A 12.5 g toy quadcopter needs one plate that carries its electronics and joins its four motors; 200,000 a year. From the middle of its underside, nose towards −y:

- Motor holders with 7.98 mm barrels press in at (±17, ±19.5) and clip round 1 mm of thickness. Each has a 1 mm key 35 degrees from its outward diagonal.
- Charging socket legs pass at (±1.9, −19.5), (±1.9, −15.6) and (0, −13.7), cell leads at (±1.5, 13.4), and a 0.4 mm aerial at (3.9, 11.8).
- In storage, hooked fingers 3.7 mm wide rise through each arm and catch an edge 5 mm inside the motor's axis, pulling up to 5 N.
- The plate lifts out between thumb pads, 14.3 mm from its middle line at y = 0.

Mass matters above all.

The electronics need a circuit board in any case, so the lightest frame is that board itself: 1 mm FR4, etched and then routed to shape. It measures 45 × 50 mm over the arm ends.

Each arm is an open loop of two 1.3 mm struts. The window saves mass and gives the storage finger a straight edge about 4.5 mm wide to hook over. When the finger pulls with 5 N, the struts bend over about 9 mm: 5 × 9 / (2 × 1.3 × 1²/6) = 104 MPa, well within FR4's strength.

The arm ends are rings round 7.9 mm holes, 0.08 mm under the barrels for a press fit. A 1.2 mm half-round keyway in each stops the holder from twisting. At the waist the board narrows to 21 mm and clears the thumb pads by 3.8 mm. Small drilled holes take the socket, cell leads and aerial.

The part in CadQuery (millimetres):

```python
"""Frame board."""

import math
import cadquery as cq

SIDES = (1, -1)
MOTOR_X, MOTOR_Y = 17, 19.5
QUADRANTS = [(-1, -1), (1, -1), (1, 1), (-1, 1)]
BOARD_T, POD_R, POD_HOLE, POD_CORNER = 1, 5.5, 7.9, 1.3
WAIST_X, WAIST_Y, WAIST_ROUND = 10.5, 6.2, 7
CORE_X, CORE_Y, CORE_TIP, WINDOW_Y = 6.6, 12.9, 15, 7.1
STRUT_W, INNER_STRUT_ANGLE, WINDOW_END = 1.3, 52, 5
NOSE_TAB = (5.6, 20.4)
KEYWAY_D, KEY_ANGLE = 1.2, 35  # keeps each motor holder from twisting
CELL_PADS, CELL_PAD_HOLE = [(1.5, 13.4), (-1.5, 13.4)], 1
AERIAL_PAD, AERIAL_D = (3.9, 11.8), 0.4
JACK = (3.6, 6.2, 3.3)
JACK_Y = -17.3
JACK_SHELL = 0.2
JACK_HOLE = 0.8
JACK_LEGS, JACK_PIN = [(s * (JACK[0] + JACK_SHELL) / 2, y) for s in SIDES for y in (-2.2, 1.7)], (0, JACK[1] / 2 + 0.5)


def polar(radius, degrees):
    angle = math.radians(degrees)
    return cq.Vector(radius * math.cos(angle), radius * math.sin(angle), 0)


def outline(points):
    """A plate through corners (u, v), or (u, v, radius) where they are rounded."""
    plate = cq.Workplane("XY").polyline([p[:2] for p in points]).close().extrude(BOARD_T)
    for u, v, radius in (p for p in points if len(p) == 3):
        plate = plate.edges(cq.selectors.NearestToPointSelector((u, v, BOARD_T / 2))).fillet(radius)
    return plate


def mirrored(points):
    return [(-p[0], *p[1:]) for p in points]


def both_sides(half):
    """A symmetric outline from the corners of its right half."""
    return half + mirrored([p for p in half[::-1] if p[0]])


def all_quadrants(body):
    return body.mirror("YZ", union=True).mirror("XZ", union=True)


PODS = [((sx * MOTOR_X, sy * MOTOR_Y), math.degrees(math.atan2(sy, sx))) for sx, sy in QUADRANTS]
STRUT_ROOT = cq.Vector(CORE_X, CORE_Y, 0)
STRUT_WAY = polar(1, INNER_STRUT_ANGLE)
WINDOW_ROOT = cq.Vector(CORE_X, CORE_Y - STRUT_W / math.cos(math.radians(INNER_STRUT_ANGLE)), 0)
OUTER_STRUT_DROP = WAIST_X - WAIST_Y - STRUT_W * math.sqrt(2)
WINDOW_SUM = MOTOR_X + MOTOR_Y - WINDOW_END * math.sqrt(2)
WINDOW_OUTER = cq.Vector((WINDOW_SUM + OUTER_STRUT_DROP) / 2, (WINDOW_SUM - OUTER_STRUT_DROP) / 2, 0)
WINDOW_INNER = WINDOW_ROOT + STRUT_WAY * ((WINDOW_SUM - WINDOW_ROOT.x - WINDOW_ROOT.y) / (STRUT_WAY.x + STRUT_WAY.y))


def is_pod_root(edge):
    """Whether an upright edge is where a strut meets the round of its pod."""
    x, y = abs(edge.Center().x), abs(edge.Center().y)
    return abs(math.hypot(x - MOTOR_X, y - MOTOR_Y) - POD_R) < 0.01 and x + y < MOTOR_X + MOTOR_Y


def frame_plate():
    """The routed shape of the aircraft's board."""
    strut_end = STRUT_ROOT + STRUT_WAY * 10
    quarter = [(WAIST_X, WAIST_Y, WAIST_ROUND), (MOTOR_X + 2, MOTOR_X + 2 - WAIST_X + WAIST_Y), (strut_end.x, strut_end.y), (CORE_X, CORE_Y, 0.6), (NOSE_TAB[0] / 2, CORE_TIP)]
    half = [(p[0], -p[1], *p[2:]) for p in quarter[::-1]] + quarter
    half = [(NOSE_TAB[0] / 2, -NOSE_TAB[1], 0.5), (*half[0], 0.6), *half[1:-1], (*half[-1], 3)]
    window = [(CORE_X, WINDOW_Y, 0.6), (WINDOW_Y + OUTER_STRUT_DROP, WINDOW_Y, 1), (WINDOW_OUTER.x, WINDOW_OUTER.y, 0.6), (WINDOW_INNER.x, WINDOW_INNER.y, 0.6), (CORE_X, WINDOW_ROOT.y, 0.6)]

    # round pod with one squared outer corner
    reach = POD_R / math.sqrt(2)
    pod = (
        cq.Workplane("XY")
        .moveTo(MOTOR_X + POD_R, MOTOR_Y)
        .lineTo(MOTOR_X + POD_R, MOTOR_Y + POD_R)
        .lineTo(MOTOR_X, MOTOR_Y + POD_R)
        .threePointArc((MOTOR_X - reach, MOTOR_Y - reach), (MOTOR_X + POD_R, MOTOR_Y))
        .close()
        .extrude(BOARD_T)
        .edges("|Z")
        .edges(">XY")
        .fillet(POD_CORNER)
    )
    return (
        outline(both_sides(half))
        .union(all_quadrants(pod))
        .edges("|Z")
        .filter(is_pod_root)
        .fillet(1.5)
        .cut(all_quadrants(outline(window)))
    )


KEYWAYS = [(x + POD_HOLE / 2 * math.cos(math.radians(heading + KEY_ANGLE)), y + POD_HOLE / 2 * math.sin(math.radians(heading + KEY_ANGLE))) for (x, y), heading in PODS]

board = (
    frame_plate()
    .faces(">Z")
    .workplane(origin=(0, 0, BOARD_T))
    .pushPoints([centre for centre, _ in PODS])
    .hole(POD_HOLE)
    .pushPoints(KEYWAYS)
    .hole(KEYWAY_D)
    .pushPoints([AERIAL_PAD])
    .hole(AERIAL_D + 0.1)
    .pushPoints([(x, JACK_Y + y) for x, y in [*JACK_LEGS, JACK_PIN]])
    .hole(JACK_HOLE)
    .pushPoints(CELL_PADS)
    .hole(CELL_PAD_HOLE)
)

result = board
```
